To tilt a 4 g camera head by 90 degrees, from level to straight down, a nylon pinion of 20 teeth, module 0.5 and 2 mm wide turns through 171 degrees; its axis lies 14.5 mm from the tilt axis, 10 degrees above straight aft when the head is level, and its teeth run from 3.3 to 5.3 mm left of the middle. The part needed here takes that drive, up to 7.5 mN m at the head, and carries the head, which may be struck with 20 N: the head's side walls lie from 8.2 to 9.3 mm out on both sides, with a 3.84 mm square opening on the left and a 3.66 mm round one on the right, and the frame has 3.8 mm bores from 9.6 to 10.8 mm out, with free space behind them. Head and bores part at the tilt axis, so that an axle can be laid in whole: the head into a front and a rear half, the bores into lower halves on the frame and upper halves in the shell that closes it. The camera's back is 2.9 mm ahead of the axis, nothing will be greased, and the year's need is 200,000.

The ratio is 171 / 90 = 1.9, so the pinion meets a 38 tooth gear, of which 12 teeth cover the travel. Acetal runs dry on nylon. I mould sector and axle in one, so no joint has to pass on the torque.

The axle crosses the whole head and ends in 3.6 mm trunnions, with 0.2 mm of play in the frame. A 20 N knock then loads axle and bores, and bends no side wall: 10 N × 1.5 mm = 15 N mm, about 3 MPa at the axle's thinnest, 3.6 mm. A 3.8 mm square turns the head at the left wall. Ribs end 0.1 mm short of both walls and stop the head from sliding along.

At 7.5 mN m the teeth carry 0.8 N at a radius of 9.5 mm, about 2 MPa in bending. The hub is cut flat 2.2 mm ahead of the axis. The gate sits there, clear of the camera.

The model, in build123d:

```python
"""Tilt sector. Sector and axle in one. Both trunnions are the axle's ends, so that a bump on the lens bends no wall of the head. z is the tilt axis, x points aft and y up."""

import math
from build123d import *

DRAFT = 0.75
HEAD_X = 9.3
HEAD_WALL = 1.1
TRUNNION_D = 3.6
TRUNNION_X = 11.5
SQUARE = 3.8
MODULE = 0.5
SECTOR_TEETH = 38
BACKLASH = 0.12
GEAR_X, GEAR_W, MESH_ANGLE, GEAR_HUB_R, GATE_FLAT = 3.3, 2, 10, 2.75, 2.2


def tan(angle):
    return math.tan(math.radians(angle))


def polar(r, angle):
    return r * math.cos(math.radians(angle)), r * math.sin(math.radians(angle))


def post(x, y, z0, z1, d, draft=DRAFT):
    """A round post, d across at z0, that narrows toward z1."""
    h, plane = abs(z1 - z0), Plane((x, y, z0), x_dir=(0.6, 0.8, 0), z_dir=(0, 0, z1 - z0))
    return Solid.make_cone(d / 2, d / 2 - h * tan(draft), h, plane) if draft else Solid.make_cylinder(d / 2, h, plane)


def prism(points, z0, z1, draft=DRAFT):
    """A block with this anticlockwise outline at z0, that narrows toward z1."""
    ends = [[(x, y, z) for x, y in inward([points[-1], *points, points[0]], by)[1:-1]] for z, by in ((z0, 0), (z1, abs(z1 - z0) * tan(draft)))]
    sides = [[ends[0][k - 1], ends[0][k], ends[1][k], ends[1][k - 1]] for k in range(len(points))]
    return Solid(Shell([Face(Wire.make_polygon(corners)) for corners in (*ends, *sides)]))


def rib(x0, x1, y0, y1, z0, z1, draft=DRAFT):
    """A block with these sides at z0, that narrows toward z1."""
    (x0, x1), (y0, y1) = sorted((x0, x1)), sorted((y0, y1))
    return prism([(x0, y0), (x1, y0), (x1, y1), (x0, y1)], z0, z1, draft)


def inward(points, by):
    """An open run of points, moved to its left."""
    ways = [(Vector(b) - Vector(a)).normalized() for a, b in zip(points, points[1:])]
    turns = zip([ways[0], *ways], [*ways, ways[-1]])
    return [tuple(Vector(p) + Vector(0, 0, 1).cross(a + b) * (by / (1 + a.dot(b))))[:2] for p, (a, b) in zip(points, turns)]


def teeth(count, angles):
    """Involute teeth of 20 degrees at these angles, each with the root after it."""
    pitch = MODULE * count / 2
    base, root, tip = pitch * math.cos(math.radians(20)), pitch - 1.25 * MODULE, pitch + MODULE
    involute = lambda r: math.sqrt((r / base) ** 2 - 1) - math.acos(base / r)
    half = lambda r: math.degrees((math.pi * MODULE - BACKLASH) / (4 * pitch) + involute(pitch) - involute(max(r, base)))
    radii, edges = (root, pitch - 0.5 * MODULE, pitch, pitch + 0.5 * MODULE, tip), []
    for a in angles:
        up, down = ([polar(r, a + side * half(r)) for r in radii] for side in (-1, 1))
        edges += [Edge.make_spline([Vector(p) for p in up]), Edge.make_line(up[-1], down[-1]), Edge.make_spline([Vector(p) for p in down[::-1]]),
                  Edge.make_three_point_arc(down[0], polar(root - 0.05, a + 180 / count), polar(root, a + 360 / count - half(root)))]
    return edges


edges = teeth(SECTOR_TEETH, [MESH_ANGLE + k * 360 / SECTOR_TEETH for k in range(-10, 2)])[:-1]
shoulder = HEAD_X - HEAD_WALL - 0.1
with BuildPart() as sector:
    with BuildSketch(Plane.XY.offset(GEAR_X)):
        with BuildLine():
            add(edges)
            Polyline(edges[-1] @ 1, (0.9, 2), (0.9, -2), edges[0] @ 0)
        make_face()
        Circle(GEAR_HUB_R)
        with Locations((-GATE_FLAT, 0)):  # the gate's vestige stays clear of the camera
            Rectangle(1, 2 * GEAR_HUB_R, align=(Align.MAX, Align.CENTER), mode=Mode.SUBTRACT)
    extrude(amount=GEAR_W)
    add(rib(-SQUARE / 2, SQUARE / 2, -SQUARE / 2, SQUARE / 2, GEAR_X + GEAR_W, HEAD_X, 0))
    add(post(0, 0, -shoulder, GEAR_X, TRUNNION_D, -0.55))
    add([post(0, 0, start, end, TRUNNION_D, 0) for start, end in ((HEAD_X, TRUNNION_X), (-shoulder, -TRUNNION_X))])
    chamfer([sector.edges().sort_by(Axis.Z)[k] for k in (0, -1)], 0.25)
    add([rib(-0.65, 0.65, 0.1 - GEAR_HUB_R, GEAR_HUB_R - 0.1, GEAR_X + GEAR_W / 2, end, 0.55) for end in (shoulder, -shoulder)])  # these ribs end at both side walls of the head

result = sector.part
```
